Patients hold a small control while a machine moves their ankle; this is its upper shell. Datum: the seam and the centre, x along the handset, with the cord at the negative end.

The lower shell is 77 x 30 mm with 14 mm corners. Its lip stands 1.2 mm up, 0.9 mm thick, 1.1 mm in from the outside. A circuit board lies with its top at the seam; 2.2 mm tapping screws come up through it at x -15 and 29.5 and reach 4.8 mm above the seam. A rubber key mat lies under the roof, 5.5 mm up. Its keys are a 9 x 13 mm rocker at x 20 and a round 6 mm stop key at x 4.5. Press-in light pipes of 2 mm sit at x -3 and 12. A 67 x 22 x 0.5 mm label film covers the face. The cord's sleeve has a 5 mm neck on the seam.

It will be dropped. 1,500 a year.

ABS suits a shell that gets dropped, and moulding forms its bosses, key openings and seam in one shot.

The shell is 7.5 mm high with 2 mm walls, so its roof meets the key mat at 5.5 mm. The sides have 2 degrees of draft, and the upper edge is rounded to 3 mm for the hand. Inside the seam a step 1.4 mm deep leaves a 1.0 mm outer wall, which fits round the lower shell's lip with 0.1 mm to spare.

Two bosses run from the roof to the seam. They press on the board, so the two case screws hold it as well. Their 1.8 mm pilots are 5.5 mm deep, enough for 4.8 mm of screw.

The key openings leave 0.3 mm all round, so the keys do not rub. The light pipes' holes are 1.95 mm for a press fit. A recess 0.5 mm deep sets the film flush, so its edge is not picked at. Half of the cord's 5 mm hole lies in the end wall, and the sleeve is trapped as the shells close.

CAD program (CadQuery, mm):

```python
"""Handset top."""

import cadquery as cq

HANDSET, HANDSET_R, HANDSET_EDGE, SHELL_T = (77, 30, 15), 14, 3, 2
PANEL_SIZE, PANEL_T = (67, 22), 0.5
HANDSET_SCREWS = (-15, 29.5)
ROCKER_X, ROCKER_SIZE, STOP_X, STOP_D = 20, (9, 13), 4.5, 6
LAMPS = [(STOP_X + x, 0) for x in (-7.5, 7.5)]
PIPE_D = 2
RELIEF_NECK = 5


def slab(length, height, r):
    return cq.Sketch().rect(length, height).vertices().fillet(r)


CORD_END = -HANDSET[0] / 2
LIP_H, LIP_T = 1.2, 0.9


def handset_plan(inset=0.0):
    return slab(HANDSET[0] - 2 * inset, HANDSET[1] - 2 * inset, HANDSET_R - inset)


def panel_plan(grow=0.0):
    return slab(PANEL_SIZE[0] + 2 * grow, PANEL_SIZE[1] + 2 * grow, PANEL_SIZE[1] / 2 - 1 + grow)


def keys(height, grow=0.0):
    rocker = (
        cq.Workplane("XY", origin=(ROCKER_X, 0, 0))
        .placeSketch(slab(ROCKER_SIZE[0] + 2 * grow, ROCKER_SIZE[1] + 2 * grow, 1 + grow))
        .extrude(height)
    )
    stop = cq.Workplane("XY").center(STOP_X, 0).circle(STOP_D / 2 + grow).extrude(height)
    return rocker.union(stop)


def half_shell():
    depth = HANDSET[2] / 2
    outside = (
        cq.Workplane("XY")
        .placeSketch(handset_plan())
        .extrude(depth, taper=2)
        .faces(">Z").edges().fillet(HANDSET_EDGE)
    )
    inside = (
        cq.Workplane("XY")
        .placeSketch(handset_plan(SHELL_T))
        .extrude(depth - SHELL_T, taper=2)
        .faces(">Z").edges().fillet(HANDSET_EDGE - SHELL_T)
    )
    return outside.cut(inside)


depth = HANDSET[2] / 2
screws = [(x, 0) for x in HANDSET_SCREWS]

lip = cq.Workplane("XY").placeSketch(handset_plan(SHELL_T - LIP_T - 0.1)).extrude(LIP_H + 0.2)
panel = cq.Workplane("XY", origin=(0, 0, depth - PANEL_T)).placeSketch(panel_plan(0.2)).extrude(PANEL_T)
lamps = cq.Workplane("XY").pushPoints(LAMPS).circle((PIPE_D - 0.05) / 2).extrude(depth)

top = half_shell().cut(lip).cut(panel).cut(keys(depth, 0.3)).cut(lamps)

for x, y in screws:
    boss = cq.Solid.makeCone(2.3, 2.5, depth - SHELL_T, pnt=cq.Vector(x, y, 0))
    top = top.union(cq.Workplane(obj=boss))

pilots = cq.Workplane("XY").pushPoints(screws).circle(1.8 / 2).extrude(depth - SHELL_T)
cord = cq.Workplane("YZ", origin=(CORD_END - 1, 0, 0)).circle(RELIEF_NECK / 2).extrude(5)

result = top.cut(pilots).cut(cord)
```
